The part is the barrel of a flat air cylinder, in which a wide piston makes short strokes. Heights run from either end face.

- Two steel plates close it, 32 mm apart. Each has a spigot 209.95 mm across and 6 mm high, with an O-ring 210.8 mm across in a groove that starts at 2.4 mm.
- The piston needs a 210 mm bore. Its O-ring is 211.0 mm across when fitted and works between heights 9 and 23.
- Posts outside leave a circle of 228 mm free.
- Air at 10 bar; screws and bolts press the plates together with up to 227 kN.
- 1 million double strokes of 8.5 mm between seal changes, in dry air inside and coolant mist outside.
- 1,200 a year.

Pressure hardly matters here: 10 bar puts about 18 MPa into a 6 mm wall. The clamping force does. With an outside of 222 mm the end faces keep about 3,000 mm² after chamfers and lead-ins, so 227 kN gives 76 MPa on average, well within 6061-T6. That outside also leaves 3 mm to the posts.

Aluminium does not rust, and hard anodising gives the bore a hard face for 17 km of seal travel. The part is turned from thick tube, honed with room for the coat, anodised and polished.

Both ends have a 20° lead-in, 2 mm long, opening to 211.5 mm. That is wider than either fitted O-ring, and its edge is rounded by 0.5 mm so that it does not cut them. The lead-in ends 0.4 mm before the plates' seals, which therefore sit on the full bore.

CAD program (build123d, mm):

```python
"""Tube."""

from math import radians, tan
from build123d import *

BORE = 210
EDGE = 0.5
TUBE_LEAD = 2
LEAD_SLOPE = tan(radians(20))
PLATE_GAP = 32
TUBE_D, TUBE_L = 222, PLATE_GAP
TUBE_MOUTH, MOUTH_R = BORE + 2 * TUBE_LEAD * LEAD_SLOPE, 0.5  # wider than the fitted piston seal, and rounded


def turned(*points):
    """A body of revolution from (diameter, z) points."""
    with BuildPart() as body:
        with BuildSketch(Plane.XZ):
            Polygon(*[(d / 2, z) for d, z in points], align=None)
        revolve(axis=Axis.Z)
    return body.part


def rims(body, d, z):
    """The circular edges of diameter d at height z."""
    return [e for e in body.edges().filter_by(GeomType.CIRCLE) if abs(2 * e.radius - d) < 0.01 and abs(e.arc_center.Z - z) < 0.01]


with BuildPart() as tube:
    add(turned((TUBE_MOUTH, 0), (TUBE_D, 0), (TUBE_D, TUBE_L), (TUBE_MOUTH, TUBE_L), (BORE, TUBE_L - TUBE_LEAD), (BORE, TUBE_LEAD)))
    chamfer(rims(tube, TUBE_D, 0) + rims(tube, TUBE_D, TUBE_L), EDGE)
    fillet(rims(tube, TUBE_MOUTH, 0) + rims(tube, TUBE_MOUTH, TUBE_L), MOUTH_R)

result = tube.part
```
